The controls of a laboratory centrifuge need a skin that seals ten keys against spills and 70% ethanol and still lets them be felt and pressed. It also frames the display.

It lies in a recess of the front panel, 203 × 74 mm and 0.3 mm deep, with 2.5 mm corners. From the recess's centre, x right and y up:

- Key stems at x −78.5, −60, −27 and 6, y −19.5; and at x 43.5 and 75, y 18.5, −1 and −20.5.
- Display, readable area 99 × 13 mm, at (−35, 13.5). A clear pane of 109 × 24 mm will be glued behind the skin to close that place.

The stems come through holes in the panel, and at rest their tips stand 0.1 mm above its face. They travel 0.25 mm and need up to 4 N. Nothing may press on them at rest. One per machine, 1,500 a year.

The stems decide the shape. Their tips stand 0.1 mm above the panel, while a flat film's underside would lie 0.3 mm below it. That 0.4 mm is more than the 0.25 mm of travel, so every key would be held down. Each key therefore gets a raised dome.

I form the film from 0.3 mm PET, which bends many times without cracking and withstands ethanol. The thickness equals the recess, so the surface is flush. At 202 × 73 mm it has 0.5 mm of room all round.

The domes rise 0.6 mm. Their undersides clear the stems by 0.2 mm, and a fully pressed key moves 0.2 + 0.25 = 0.45 mm, so it never sinks below the surface. Their sides slope at 45°, which forms easily and leaves no step to trap dirt. Four domes are 13 × 16 mm on top and six are 22 × 15 mm, large enough for a fingertip.

The display opening is 99 × 13 mm. The pane behind it overlaps by at least 5 mm all round for the glue.

CAD program (CadQuery, mm):

```python
"""Keypad film.

The origin is 340 mm left of the recess's centre and 44.5 mm up from it; z = 0 is the panel's face, and z points out of the panel.
"""

import cadquery as cq

FILM_AT, FILM, FILM_T, KEY_RISE = (340, -44.5), (202, 73), 0.3, 0.6
DISPLAY_AT = (305, -31)
DISPLAY_VIEW = (99, 13)
KEYS = [((x, -64), (13, 16)) for x in (261.5, 280, 313, 346)] + [((x, y), (22, 15)) for x in (383.5, 415) for y in (-26, -45.5, -65)]


def key_dome(at, size, level):
    w, h = size
    outline = cq.Sketch().rect(w + 2 * KEY_RISE, h + 2 * KEY_RISE).vertices().fillet(2 + KEY_RISE)
    return cq.Workplane("XY", origin=(*at, level)).placeSketch(outline).extrude(KEY_RISE, taper=45)


def film_plate(at, size, radius):
    return (
        cq.Workplane("XY", origin=(*at, -FILM_T))
        .rect(*size)
        .extrude(FILM_T)
        .edges("|Z")
        .fillet(radius)
    )


film = film_plate(FILM_AT, FILM, 2).cut(film_plate(DISPLAY_AT, DISPLAY_VIEW, 1))
for at, size in KEYS:
    film = film.union(key_dome(at, size, 0))
for at, size in KEYS:
    film = film.cut(key_dome(at, size, -FILM_T))

result = film
```
